In a 1000 V screw terminal, a steel cage slides 7.5 mm forward and clamps the wire against a fixed bar. Behind the raised cage a gap opens, where a wire could slip in unclamped. This part closes that gap.

Sizes run forward from the inner face of the open cage's floor, and down from the cage's top.

- Cage: 14.4 mm wide, opening 9.4 mm wide from 0 to 10.6. Its outer faces, at -2.5 and 15.64, are flat over the middle 6.8 mm.
- Wire mouth, fixed above: 7.5 mm across, from 0 to 7.5.
- Bar, fixed, passing up through the cage: 9 mm wide, from 8 to 9.5.
- Room: 15 mm wide, 1.1 mm above the cage, 9 mm behind 0. A wall behind the cage ends 1.7 mm down.
- M5 screw: axis 4.5 mm down, underside of its 9.5 mm head fixed at 24.3.
- Follow the cage both ways.
- Stand a misplaced wire pushed with 10 N.
- Air to 70 °C; must not feed a flame.
- 300,000 a year.

The gap moves with the cage, so the shutter rides on it: a flat plate with a window for wire and bar, and a tail behind.

The tail reaches 8 mm behind the floor's inner face. With the cage fully forward it ends at least 0.3 mm beyond the far edge of the wire mouth, and with the cage open it still clears the back of the room by about 1 mm.

The plate is 0.9 mm thick, which leaves 0.2 mm under the ceiling. A 10 N push at the tail's tip, 5.5 mm behind the cage, loads the two 2.5 mm strips beside the window with at most 10 × 5.5 / (5 × 0.9² / 6) = 81 MPa, which glass-filled PBT carries.

Two lugs hook over the cage's back and front, so it takes the shutter along both ways. They stand 18.34 mm apart, 0.2 mm more than the cage's depth, as a cage folded slightly over size would not go in between lugs at exactly 18.14 mm. The window's back edge also lies 0.2 mm behind the floor's inner face, or this play would let it stand in the wire mouth when the cage opens. The lugs hang 1.5 mm down, 0.2 mm above the rear wall and 0.5 mm above the screw's shank. The front one is 0.9 mm thick and stops 0.26 mm short of the screw's head, or 0.06 mm with the shutter at the front of its play.

It is injection moulded in a V0 grade. Window and lugs all lie along the mould's opening, so no side core is needed.

CAD program (CadQuery, mm):

```python
"""Terminal shutter. Sits on the cage's mouth; its tail shuts the way behind the cage as that moves forward.

y runs forward and z up. The inner face of the open cage's floor, the brief's 0, lies at y = 7.5, and the cage's top at z = 84.5.
"""

import cadquery as cq

PITCH = 18
HALF = PITCH / 2
WALL = 1.5
PLAY = 0.2
INSIDE = HALF - WALL
CLIP_T = 0.8
TERMINAL_Z = 80
STRAP_T, STRAP_Y = 1.5, 15.5
STRAP_FRONT = STRAP_Y + STRAP_T
TAB_FRONT = STRAP_FRONT + CLIP_T
BITE_H = 0.5
CAGE_T, CAGE_R, CAGE_L, CAGE_HALF = 2.5, 1.3, 9, INSIDE - 0.3
CAGE_TRAVEL = 7.5
CAGE_FLOOR = STRAP_Y - BITE_H - CAGE_TRAVEL
CAGE_BACK = CAGE_FLOOR - CAGE_T
CAGE_ROOF, CAGE_LAP = TAB_FRONT + 0.3, 0.04
CAGE_FRONT = CAGE_ROOF + 2 * CAGE_T + CAGE_LAP
CAGE_TOP = TERMINAL_Z + CAGE_L / 2
SHUTTER_T, SHUTTER_TAIL, SHUTTER_LUG = 0.9, 8, 1.5


def span(u0, u1, v0, v1, height):
    """A rectangle between two pairs of sizes, extruded from the cage's top."""
    return (
        cq.Workplane("XY", origin=((u0 + u1) / 2, (v0 + v1) / 2, CAGE_TOP))
        .rect(abs(u1 - u0), abs(v1 - v0))
        .extrude(height)
    )


CAGE_FLAT = CAGE_HALF - CAGE_T - CAGE_R

plate = span(
    -CAGE_HALF, CAGE_HALF, CAGE_FLOOR - SHUTTER_TAIL, CAGE_FRONT + SHUTTER_T, SHUTTER_T
).edges("|Z").fillet(0.5)
mouth = span(
    CAGE_T - CAGE_HALF, CAGE_HALF - CAGE_T, CAGE_FLOOR - PLAY, CAGE_ROOF, SHUTTER_T
).edges("|Z").fillet(0.5)

# lugs, behind the floor and before the roof, with play for the folded cage at the back
back_lug = span(
    -CAGE_FLAT, CAGE_FLAT, CAGE_BACK - PLAY - SHUTTER_T, CAGE_BACK - PLAY, -SHUTTER_LUG
)
front_lug = span(-CAGE_FLAT, CAGE_FLAT, CAGE_FRONT, CAGE_FRONT + SHUTTER_T, -SHUTTER_LUG)

result = plate.cut(mouth).union(back_lug).union(front_lug)
```
